The litter hopper of a street sweeper hangs from a cross axis and tips out to the rear by 110°, so that its open front ends up at the bottom. Design its floor.

Datum: that axis, in mm.

- Front edge: 437 ahead, 469 below; a door closes against it.
- Rear edge: meets the back wall 131 behind, 654 below.
- Side walls: 485 apart inside. Floor, sides and back are welded together.
- Two drive motors stay on the frame underneath. Their nearest corner is 160 ahead and 670 below, and the floor must pass over it as it swings.
- Load: 60 kg of litter, doubled by bumps. It may all lie at the rear.
- Wet leaves and grit must slide out when it is tipped.
- 200 are built each year.

The motors' corner lies 689 mm from the axis, so the whole floor must stay inside that radius. A flat floor run forward at the rear's depth would reach 786 mm and hit them. I bend the sheet twice, so that it rises toward the front in three flats. The farthest point lies about 671 mm out, which leaves some 17 mm.

Tipped, every flat falls at 65° or more toward the open front, so that wet leaves slide.

Stainless steel stands wet grit without paint, which would soon wear off. The largest flat is 281 mm long. With 1,200 N on it, a strip between its ends sees about 130 MPa at 2 mm. At 1.5 mm it would see 232, over the 205 at which this steel yields. So it is 2 mm sheet, laser-cut and bent on a 2 mm inside radius, and the welded sides stiffen it further.

The part in FreeCAD (millimetres):

```python
"""Hopper floor, drawn in the side view: x runs to the rear, y up, and z across from the middle. The axis that it swings about lies at x 580, y 870."""

import math
import FreeCAD as App
import Part
from FreeCAD import Vector

SIDES = (-1, 1)  # left, right
CONTOUR_START, CONTOUR_FACING = (-718, 60), 184.5
CONTOUR = [(1520, 36), (190, 51.5), (4100, 12), (200, 75), (7500, 5.6), (150, 54)]  # nose, roof and tail as tangent arcs: radius, degrees
HOPPER_Y = 244
HOPPER_FRONT = 140
HOPPER_T = 2
HOPPER_WALL = 1.5
HOPPER_LIP = HOPPER_FRONT + HOPPER_T + 0.5  # the whole front wall is the dump door, which shuts on this edge
HOPPER_FLOOR = [(HOPPER_LIP + 0.7, 401), (280, 270), (430, 216)]
TAIL_FACING = 6.3
TAIL_STAND = 56


def polar(radius, angle):
    return Vector(radius * math.cos(math.radians(angle)), radius * math.sin(math.radians(angle)), 0)


def outline(points):
    """A closed face. A third number rounds that corner."""
    corners = [Vector(p[0], p[1], 0) for p in points]
    bends = []
    for i, corner in enumerate(corners):
        if len(points[i]) < 3:
            bends.append((corner, corner, corner))
            continue
        radius = points[i][2]
        before = (corners[i - 1] - corner).normalize()
        after = (corners[(i + 1) % len(corners)] - corner).normalize()
        half = before.getAngle(after) / 2
        inward = (before + after).normalize()
        reach = radius / math.tan(half)
        bends.append((corner + before * reach, corner + inward * (radius / math.sin(half) - radius), corner + after * reach))
    edges = []
    for (start, middle, end), following in zip(bends, bends[1:] + bends[:1]):
        if start != end:
            edges.append(Part.Arc(start, middle, end).toShape())
        edges.append(Part.LineSegment(end, following[0]).toShape())
    return Part.Face(Part.Wire(edges))


def beside(points, distance):
    """The corners of a line that runs at a distance to the left of the given one."""
    points = [Vector(p[0], p[1], 0) for p in points]
    normals = [Vector(0, 0, 1).cross(b - a).normalize() for a, b in zip(points, points[1:])]
    pairs = zip(normals[:1] + normals, normals + normals[-1:])
    places = [p + (a + b) * (distance / (1 + a.dot(b))) for p, (a, b) in zip(points, pairs)]
    return [(p.x, p.y) for p in places]


def folded(path, t, r):
    """The section of sheet t thick, bent along a middle line with inside radius r."""
    points = [Vector(p[0], p[1], 0) for p in path]
    turns = [(b - a).cross(c - b).z for a, b, c in zip(points, points[1:], points[2:])]
    faces = []
    for s in SIDES:
        line = beside(path, s * t / 2)
        faces.append([line[0], *((*p, r if turn * s > 0 else r + t) for p, turn in zip(line[1:-1], turns)), line[-1]])
    return outline(faces[0] + faces[1][::-1])


def prism(face, z0, z1):
    return face.translated(Vector(0, 0, z0)).extrude(Vector(0, 0, z1 - z0))


def contour_arcs():
    """Centre, radius, first facing angle and sweep of each arc of the contour."""
    point, angle = Vector(*CONTOUR_START, 0), CONTOUR_FACING
    for radius, swept in CONTOUR:
        centre = point - polar(radius, angle)
        yield centre, radius, angle, swept
        angle -= swept
        point = centre + polar(radius, angle)


def on_contour(angle, inset=0):
    """The point on nose, roof or tail that faces this angle (0 rear, 90 up, 180 ahead), and the way out."""
    centre, radius = next((c, r) for c, r, first, swept in contour_arcs() if angle >= first - swept)
    return centre + polar(radius - inset, angle), polar(1, angle)


BACK_ORIGIN, BACK_OUT = on_contour(TAIL_FACING, TAIL_STAND)


def hopper_back(y, inset=0):
    """The point of the hopper's leaning back wall at this height."""
    return BACK_ORIGIN.x - ((y - BACK_ORIGIN.y) * BACK_OUT.y + inset) / BACK_OUT.x, y


section = folded([*HOPPER_FLOOR, hopper_back(HOPPER_FLOOR[-1][1], HOPPER_WALL + 0.15)], HOPPER_T, 2)

result = prism(section, -HOPPER_Y + HOPPER_WALL, HOPPER_Y - HOPPER_WALL)
Part.show(result)
```
